The left aileron of a 1080 mm drone hangs on a strip of hinge cloth and is turned from its inner end. Measured outward along the hinge line, the driving coupler is solid up to 11 mm and clasps the aileron with two thin cheeks from 11 to 19 mm; the wing's cut-out ends at 278 mm. The wing is 10 mm thick at the hinge's inner end and 8 mm at its outer end, and its trailing edge lies 30 and 26 mm behind the hinge. The hinge line lies 2.2 mm above the wing's lower face at the inner end and 2.5 mm at the outer end, and the cut-out starts 0.5 mm ahead of it. The cloth is 0.4 mm thick and reaches 3.5 mm behind the hinge line, between 22 and 268 mm. The aileron swings 22° up and 28° down, and air at 25 m/s loads it with up to 2.9 N. A carbon strip of 2 × 2 mm is available as a stiffener. 3,000 a year are needed.

Being part of the wing's outline, the aileron takes the wing's own section and its steam-moulded polypropylene foam. It runs from 11 to 277 mm along the hinge and ends in a 2.6 mm trailing edge.

The nose starts 0.5 mm behind the hinge line and is bevelled 24° above and 30° below. That is 2° more than the travel each way, so foam doesn't meet foam at full throw. A slit 0.4 mm wide along the nose takes the cloth, which gets 3 mm of glued depth.

Foam this long and thin, held at one end by its drive, would bow and twist under load. A groove in the lower face, 8 mm behind the hinge, takes a 4 mm round carbon rod, 259 mm long, just inside the surface. There the foam is deep enough: at least 2 mm of it stays above the rod, and 2.5 mm between the groove and the cloth's slit. The groove is open at the inner end, so the rod reaches in between the coupler's cheeks and is glued to the lower one with epoxy. The drive then needn't pass into the rod through soft foam alone.

The 2 × 2 mm strip would stop the bow, but not enough of the twist. The 2.9 N act about a third of the chord, 9.3 mm, behind the hinge and turn the aileron with 27 N·mm. Against that would stand some 6,000 N·mm² of torsional stiffness from the foam and 10,000 from the strip, so the outer end would lag by 27 × 266 / (2 × 16,000) = 0.22 rad, or 13°. The rod's 112,000 N·mm² and the foam's 6,000 bring the lag down to 27 × 266 / (2 × 118,000) = 0.03 rad, or about 2°. The rod weighs 5 g, some 3.5 g more than the strip; the lead engineer is asked to list it in the strip's place.

The model, in CadQuery:

```python
"""Aileron left, drawn where it sits in the drone: x runs outward along the span from the middle, y aft from the nose tip, z up from the feet.

The brief's zero on the hinge line is the origin of the plane AILERON, whose z runs outward along the hinge, x aft and y up.
"""

import math
import cadquery as cq

TRAILING_EDGE = 2.6
TILT_Z = 203
WING = [(195, 146, 334, TILT_Z, 203, 24.5, 0.035), (490, 179, 299, 205, 211, 13.5, 0.025)]
AILERON = cq.Plane(origin=(204, 303, 203.2), xDir=(29, 276, 0), normal=(276, -29, 6.6))
AILERON_L = 277
AILERON_THROW = (22, 28)
HINGE_GAP = 0.5
WEB_W = 7
WEB_T = 0.4
COUPLER_SOLID = 11
ROD_D, ROD_AFT, ROD_UP = 4, 8, 0.3  # carbon rod, parallel to the hinge; it lies 0.1 to 0.2 mm inside the lower face, to pass the coupler's cheek


def foil(share, chord, thick, camber, edge):
    """Lower and upper surface of a NACA four-digit section above its chord line, with a blunt trailing edge."""
    half = 5 * (thick - 0.3 * edge) * (0.2969 * math.sqrt(share) - 0.126 * share - 0.3516 * share**2 + 0.2843 * share**3 - 0.1036 * share**4) + edge / 2 * share
    middle = camber * chord * (1 - ((share - 0.4) / (0.4 if share < 0.4 else 0.6)) ** 2)
    return middle - half, middle + half


def section(row):
    """A wing section across x, from its row (station, nose y, tail y, nose height, tail height, thickness, camber)."""
    station, nose, tail, z_nose, z_tail, thick, camber = row
    shares = [1 - math.cos(math.pi / 2 * k / 11) for k in range(12)]
    edges = []
    for face, way in ((0, -1), (1, 1)):
        points = [cq.Vector(station, nose, z_nose)]
        for share in shares[1:]:
            height = foil(share, tail - nose, thick, camber, TRAILING_EDGE)[face]
            points.append(cq.Vector(station, nose + (tail - nose) * share, z_nose + (z_tail - z_nose) * share + height))
        ends = [cq.Vector(0, 0.03, way) * abs(points[1].z - points[0].z), (points[-1] - points[-2]) * 1.01]
        edges.append(cq.Edge.makeSpline(points, tangents=ends, parameters=list(range(12)), scale=False))
    return cq.Wire.assembleEdges([*edges, cq.Edge.makeLine(edges[0].endPoint(), edges[1].endPoint())])


wing_skin = cq.Workplane(obj=cq.Solid.makeLoft([section(row) for row in WING], True))

# All that lies aft of the bevelled nose, between two places along the hinge
up, down = (math.tan(math.radians(angle + 2)) for angle in AILERON_THROW)
bevelled = (
    cq.Workplane(AILERON)
    .workplane(offset=COUPLER_SOLID)
    .polyline([(HINGE_GAP, -0.6), (HINGE_GAP + 14 * down, -14.6), (70, -14.6), (70, 14.6), (HINGE_GAP + 14 * up, 14.6), (HINGE_GAP, 0.6)])
    .close()
    .extrude(AILERON_L - COUPLER_SOLID)
)

# for the rod, open at the inner end
groove_top, groove_bottom = ROD_UP + ROD_D / 2, -5
groove = (
    cq.Workplane(AILERON)
    .workplane(offset=COUPLER_SOLID - 1)
    .center(ROD_AFT, (groove_top + groove_bottom) / 2)
    .placeSketch(cq.Sketch().rect(ROD_D, groove_top - groove_bottom).vertices().fillet(ROD_D / 2 - 0.1))
    .extrude(AILERON_L - 6 - (COUPLER_SOLID - 1))
)

# the cloth's slit, sawn along the nose
slit = cq.Workplane(AILERON).center(WEB_W / 4, 0).rect(WEB_W / 2, WEB_T).extrude(AILERON_L + 1)

result = wing_skin.intersect(bevelled).cut(groove).cut(slit)
```
